- Job: the flat structure that carries everything on a small camera quadcopter.
- Datum: midpoint between the rotor rows; x right, y to the tail, mm.
- Motors at (±55.5, -38.5) and (±41, 38.5): four M2 on a 9 mm circle, first screw 45° from x at the front, 15.5° at the rear right, mirrored at the left. A 3.25 mm shaft clip hangs 0.6 mm below each motor's face.
- Circuit boards: M2 at (0, 1.7), (0, -34.3), (±18, -16.3).
- Canopy: M2 at (±10.7, -55.5), (±6.4, 1.9).
- Two 8 mm battery straps at y = -7 and 7.8, their legs 6.5 mm apart.
- A 6.3 mm capacitor lies at plate level along y = -21.5, x = -7.5 to 3.5.
- Two 2.4 mm battery wires rise near (13, 5).
- A radio receiver, 10 mm wide, is taped on top at x = 0, from y = -54 to -39.
- Load: 30 N upward at any one motor. Every gram counts.
- 3,000 a year, at low cost.

The landing knock governs. I use woven glass-epoxy, FR4, drilled and routed in panels like a bare circuit board; carbon is stiffer but dearer. Tumbling breaks the edges, so they don't cut wires or straps.

Each motor gets two members. At the rear they are a 4 mm arm to the body's side, 46 mm away, and a 3 mm strut to the tail. In 3.5 mm sheet their joint modulus is 14.3 mm³, so 30 N gives 97 MPa, against about 250 for the laminate at 45° to its weave. Radii of 8 mm flare the struts' roots.

Windows save mass. The middle one also takes the capacitor, and a tongue 0.55 mm from the can stops it in a crash. The right rear one passes the battery wires. The strap slots are 8.4 x 2 mm. They notch the body near a stack screw, so I expect the highest stress there and would test it first. Screw holes are 2.2 mm, and 4.4 mm holes clear the shaft clips.

The part in FreeCAD (millimetres):

```python
"""Frame plate."""

import math

import FreeCAD as App
import Part
from FreeCAD import Vector

FRONT_SPAN, REAR_SPAN, ROW_GAP = 111, 82, 77
REAR_ARM_ANGLE = 60.5
PLATE_T = 3.5
NOSE_SCREW, TAIL_SCREW = (10.7, -55.5), (6.4, 1.9)
STACK_Y, STACK_TURN, STACK_PITCH = -16.3, 45, 25.5  # 25.5 mm M2 flight-board pattern
M2_CLEAR = 2.2
ROTORS = {
    "front left": (-FRONT_SPAN / 2, -ROW_GAP / 2, 180, 11, -1),
    "front right": (FRONT_SPAN / 2, -ROW_GAP / 2, 0, -9, 1),
    "rear right": (REAR_SPAN / 2, ROW_GAP / 2, REAR_ARM_ANGLE, 55, -1),
    "rear left": (-REAR_SPAN / 2, ROW_GAP / 2, 180 - REAR_ARM_ANGLE, -55, 1),
}
ARM_W, INSIDE_R, EDGE_R = 4, 0.9, 0.6
BAR_FRONT, BAR_REAR = -40.8, -37.1
FRONT_ARM_ROOT, FRONT_ARM_ANGLE = (11, -30), -18.5
BODY_X, EAR_X = 18.3, 20.8
NOSE = [(3.4, -56.9, 1), (4.7, -58.7, EDGE_R), (11.7, -58.7, 1), (13, -55.6, 2), (11.2, -47.3, 4)]
PAD = [(-7.3, 4.9, 2), (-5.3, 6.9, 1.2), (-3, 5.4, 2), (0.6, 5.4, 2), (3.6, 8, EDGE_R), (7.9, 5.8, EDGE_R), (6.2, 3, 1.5)]
PAD_NECK = -9
STRUT_ROOT, STRUT_ANGLE, STRUT_W = (10, 12.8), 35.5, 3
TAIL_Y, TAIL_W, TAIL_X, STRUT_FLARE_R = 13.6, 9.2, 9.6, 8  # the radius flares both edges of the struts' roots
SHAFT_HOLE_D, MOTOR_CIRCLE = 4.4, 9  # four M2 on a 9 mm circle
STRAP_YS = (-7, 7.8)
STRAP_SPAN = 6.5
SLOT_W = 2
SLOT_L = 8.4
BODY_WINDOWS = [[(3, -30.5, 2), (8.4, -25.5, 2), (8.4, -14, 2), (2.2, -14, INSIDE_R), (1, -17.8, INSIDE_R)],  # the capacitor hangs in it, and the tongue is its stop in a crash
                [(7.5, -52.5, 2), (7.5, -41.1, 2)]]  # the receiver bridges it
SIDE_WINDOW = [(11, -24.5, INSIDE_R), (15.2, -18.8, 2), (15.2, -13.8, 2), (11, -8.1, INSIDE_R)]
FRONT_WINDOW_X, FRONT_WINDOW_Y = 3.6, -34.2  # its inner end, under the canopy


def turned(origin, angle, a, b=0):
    """The point a along and b to the left of the line that leaves origin at angle."""
    c, s = math.cos(math.radians(angle)), math.sin(math.radians(angle))
    return origin[0] + a * c - b * s, origin[1] + a * s + b * c


def crossing(p, p_angle, q, q_angle):
    """Where two lines meet, each given by a point and an angle."""
    ux, uy = turned((0, 0), q_angle, 1)
    return turned(p, p_angle, ((q[0] - p[0]) * uy - (q[1] - p[1]) * ux) / math.sin(math.radians(q_angle - p_angle)))


def both_sides(half):
    return [*half, *((-p[0], *p[1:]) for p in reversed(half))]


def rounded(corners):
    """A face through corners (x, y, radius)."""
    points, bends = [Vector(x, y, 0) for x, y, _ in corners], []
    for before, here, after, (*_, r) in zip([points[-1], *points], points, [*points[1:], points[0]], corners):
        back, on = (before - here).normalize(), (after - here).normalize()
        half = back.getAngle(on) / 2
        reach = r / math.tan(half)
        middle = here + (back + on).normalize() * (r / math.sin(half) - r)
        bends.append((here + back * reach, middle, here + on * reach))
    edges = []
    for (start, middle, end), (following, *_) in zip(bends, [*bends[1:], bends[0]]):
        edges.append(Part.Arc(start, middle, end).toShape())
        edges.append(Part.LineSegment(end, following).toShape())
    return Part.Face(Part.Wire(edges))


def strap_slot(x, y):
    """A face for a slot along y, centred on (x, y)."""
    r = SLOT_W / 2
    h = SLOT_L / 2 - r
    a, b = Vector(x + r, y + h, 0), Vector(x - r, y + h, 0)
    c, d = Vector(x - r, y - h, 0), Vector(x + r, y - h, 0)
    return Part.Face(Part.Wire([
        Part.Arc(a, Vector(x, y + h + r, 0), b).toShape(),
        Part.LineSegment(b, c).toShape(),
        Part.Arc(c, Vector(x, y - h - r, 0), d).toShape(),
        Part.LineSegment(d, a).toShape(),
    ]))


def on_board(u, v):
    return turned((0, STACK_Y), STACK_TURN, u, v)


BOARD_HOLES = [(u * STACK_PITCH / 2, v * STACK_PITCH / 2) for u, v in ((1, 1), (-1, 1), (-1, -1), (1, -1))]
STACK_SCREWS = [on_board(*hole) for hole in BOARD_HOLES]
NOSE_SCREWS, TAIL_SCREWS = both_sides([NOSE_SCREW]), both_sides([TAIL_SCREW])
MOTOR_HOLES = [turned((0, 0), 45 + 90 * k, MOTOR_CIRCLE / 2) for k in range(4)]
MOTOR_SCREWS = [turned((x, y), way, *hole) for x, y, way, *_ in ROTORS.values() for hole in MOTOR_HOLES]
PAD_OUTLINE = [*((a, -b, r) for a, b, r in PAD), *reversed(PAD)]
FRONT_MOTOR, REAR_MOTOR = ROTORS["front right"][:2], ROTORS["rear right"][:2]


def make_frame_plate():
    front_arm = turned(FRONT_ARM_ROOT, FRONT_ARM_ANGLE, 0, ARM_W)
    outer, inner = (turned(REAR_MOTOR, REAR_ARM_ANGLE, PAD_NECK, side * ARM_W / 2) for side in (-1, 1))
    strut = turned(STRUT_ROOT, STRUT_ANGLE, 0, -STRUT_W)
    neck_x, ear = FRONT_MOTOR[0] + PAD_NECK, EAR_X - BODY_X
    outline = [
        *NOSE, (NOSE[-1][0], BAR_FRONT, 3), (neck_x, BAR_FRONT, 1.5),
        *((*turned(FRONT_MOTOR, 0, a, b), r) for a, b, r in PAD_OUTLINE),
        (neck_x, 2 * FRONT_MOTOR[1] - BAR_FRONT, 1.5), (*turned(front_arm, FRONT_ARM_ANGLE, 20), 20), (*crossing(front_arm, FRONT_ARM_ANGLE, (BODY_X, 0), 90), 4),
        (BODY_X, STACK_Y - 1.7 * ear, 1.5), (EAR_X, STACK_Y - 0.7 * ear, 2.5), (EAR_X, STACK_Y + 0.7 * ear, 2.5), (BODY_X, STACK_Y + 1.7 * ear, 1.5),
        (*crossing(outer, REAR_ARM_ANGLE, (BODY_X, 0), 90), 5), (*outer, 1.5),
        *((*turned(REAR_MOTOR, REAR_ARM_ANGLE, a, b), r) for a, b, r in PAD_OUTLINE),
        (*crossing(STRUT_ROOT, STRUT_ANGLE, turned(REAR_MOTOR, REAR_ARM_ANGLE, *PAD[0][:2]), REAR_ARM_ANGLE + 55), INSIDE_R),
        (*crossing(STRUT_ROOT, STRUT_ANGLE, (TAIL_X, 0), 90), STRUT_FLARE_R), (TAIL_W / 2, TAIL_Y, 3)]
    front_window = [(FRONT_WINDOW_X, BAR_REAR, 1.5), (*crossing(FRONT_ARM_ROOT, FRONT_ARM_ANGLE, (0, BAR_REAR), 0), INSIDE_R),
                    (*crossing(FRONT_ARM_ROOT, FRONT_ARM_ANGLE, (FRONT_WINDOW_X, FRONT_WINDOW_Y), STACK_TURN), 1.5), (FRONT_WINDOW_X, FRONT_WINDOW_Y, 1.5)]
    rear_window = [(*crossing(inner, REAR_ARM_ANGLE, (TAIL_X, -1.5), -50), 1.5), (*crossing(inner, REAR_ARM_ANGLE, strut, STRUT_ANGLE), INSIDE_R),
                   (*crossing(strut, STRUT_ANGLE, (TAIL_X, 0), 90), STRUT_FLARE_R), (TAIL_X, -1.5, 3)]
    up = Vector(0, 0, PLATE_T)
    plate = rounded(both_sides(outline)).extrude(up)
    openings = []
    for window in (front_window, rear_window, SIDE_WINDOW):
        openings.append(rounded(window).extrude(up))
        openings.append(rounded([(-x, y, r) for x, y, r in window]).extrude(up))
    for x, y in both_sides([(STRAP_SPAN / 2, y) for y in STRAP_YS]):
        openings.append(strap_slot(x, y).extrude(up))
    for window in BODY_WINDOWS:
        openings.append(rounded(both_sides(window)).extrude(up))
    for x, y, *_ in ROTORS.values():
        openings.append(Part.makeCylinder(SHAFT_HOLE_D / 2, PLATE_T, Vector(x, y, 0)))
    for x, y in (*MOTOR_SCREWS, *STACK_SCREWS, *NOSE_SCREWS, *TAIL_SCREWS):
        openings.append(Part.makeCylinder(M2_CLEAR / 2, PLATE_T, Vector(x, y, 0)))
    return plate.cut(openings)


result = make_frame_plate()
Part.show(result)
```
